Fitters reach a cable clip and an earth screw inside a robot's hollow arm through a hand hole, which must be closed in service against oil mist and metal dust. The hole is 84 by 56 mm with 18 mm corners, in the middle of a raised flat pad of 123 by 101 with 17.5 mm corners, and M5 threads lie at ±44 and ±36 from its centre. The closure carries no load except knocks and the arm's own shaking, and 200 are needed a year.

A flat plate does this, so I laser cut it from 2 mm DC01 and add no bends. With the screws 88 and 72 mm apart, that thickness is stiff enough to lie flat and to take a knock.

The outline is 120 by 98 mm. It laps the hole by 18 mm at the ends and 21 at the sides, and leaves a border of about 1.5 mm of pad all round. Small errors in the casting then don't leave the sheet overhanging. The corners have a radius of 16, which follows the pad's corners at the same border.

The four holes are 5.5 mm for M5 screws, and the nearest edge is 13 mm from their centres. Tumbling takes the burr off the edges, which fitters handle, and lets the powder coat cover them. Without a gasket, tightness against oil mist is still to be tested.

The model, in FreeCAD:

```python
"""Arm cover."""

import FreeCAD as App
import Part
from FreeCAD import Vector

CLEARANCE = {3: 3.4, 4: 4.5, 5: 5.5, 6: 6.6, 8: 9, 10: 11, 12: 13.5, 14: 15.5, 16: 17.5}


def grid(xs, ys, z=0):
    return [Vector(x, y, z) for x in xs for y in ys]


ARM_COVER = {"length": 120, "width": 98, "corner": 16, "screws": ((-44, 44), (-36, 36))}
COVER_THICK = 2


def rounded_box(length, width, corner, thickness):
    box = Part.makeBox(length, width, thickness, Vector(-length / 2, -width / 2, 0))
    upright = [e for e in box.Edges if e.BoundBox.ZLength > thickness / 2]
    return box.makeFillet(corner, upright)


def pierced(plate, d, points, thickness):
    """A flat blank with round holes of one diameter at the points."""
    cutters = [Part.makeCylinder(d / 2, thickness + 2, point - Vector(0, 0, 1)) for point in points]
    return plate.cut(cutters)


def cover_blank(cover, thickness, screw=5):
    plate = rounded_box(cover["length"], cover["width"], cover["corner"], thickness)
    return pierced(plate, CLEARANCE[screw], grid(*cover["screws"]), thickness)


thickness = COVER_THICK

result = cover_blank(ARM_COVER, thickness)
Part.show(result)
```
